The robot's upper arms are parallelogram links. Each link has an upper and a lower pair of bars, one bar on either side of the joints. One design must serve all eight places on a robot, 40 a year.

Zero is the first pivot, on the bar's inner face; x runs along the bar.
- Pivot pins, 10 mm, at x = 0 and 223. They reach 3 mm beyond the inner face and have M5 threads in their ends.
- At x = 82 the upper bars also take the 10 mm journal of a jack's nut. It reaches 6 mm beyond the inner face and turns a little.
- The lower pair's pivots lie 45 mm straight below. The link swings from −30° to +50°, and the pairs must not meet.

Worst load per bar: 125 N across it at x = 223, held by the jack at x = 82, with 890 N along it. Outdoors.

The swing sets the depth. At 50° the two pairs close to 45 × cos 50° = 28.9 mm between centre lines. With bosses of 22 mm and a strip of 16, even boss against boss leaves about 7 mm.

Bending is worst where the boss at the jack runs into the strip: 125 N × 131 mm = 16 N m on 6 x 16 mm is 64 MPa, and the load along the bar adds 9. Aluminium 6061-T6 carries that and keeps the arm light. Fillets of 8 mm lead the strip into each boss.

The end pins sit in 3 mm deep seats, so the pin's edge takes the load and the M5 screw through the bar only holds it in. The jack's hole goes right through, as its journal needs all 6 mm; the lower bars simply leave it empty.

Each bar is milled from plate with the inner face up. All seats then share one zero, and the pairs stay equal in length.

The model, in CadQuery:

```python
"""Upper arm bar."""

import cadquery as cq

CLEAR = {3: 3.4, 4: 4.5, 5: 5.5, 6: 6.6, 8: 9}
LEAD_IN = 0.5
PIN_D = 10
UPPER_L = 223
BAR_T = 6
BAR_SEAT = 3
JACK_ARM = 82

# a strip that flows into round bosses
bar = (
    cq.Workplane("XY")
    .box(UPPER_L, 16, BAR_T, centered=(False, True, False))
    .pushPoints([(0, 0), (JACK_ARM, 0), (UPPER_L, 0)])
    .circle(11)
    .extrude(BAR_T)
    .edges("|Z")
    .filter(lambda e: abs(e.Center().y) > 1)
    .fillet(8)
)

bar = (
    bar.faces("<Z")
    .workplane(origin=(0, 0, 0))
    .pushPoints([(0, 0), (UPPER_L, 0)])
    .cboreHole(CLEAR[5], PIN_D, BAR_SEAT)
    .pushPoints([(JACK_ARM, 0)])
    .hole(PIN_D)  # journal of the jack's nut
)

# lead-in of the bores that fit
bar = bar.faces("<Z").edges(cq.selectors.RadiusNthSelector(0)).chamfer(LEAD_IN)

result = bar
```
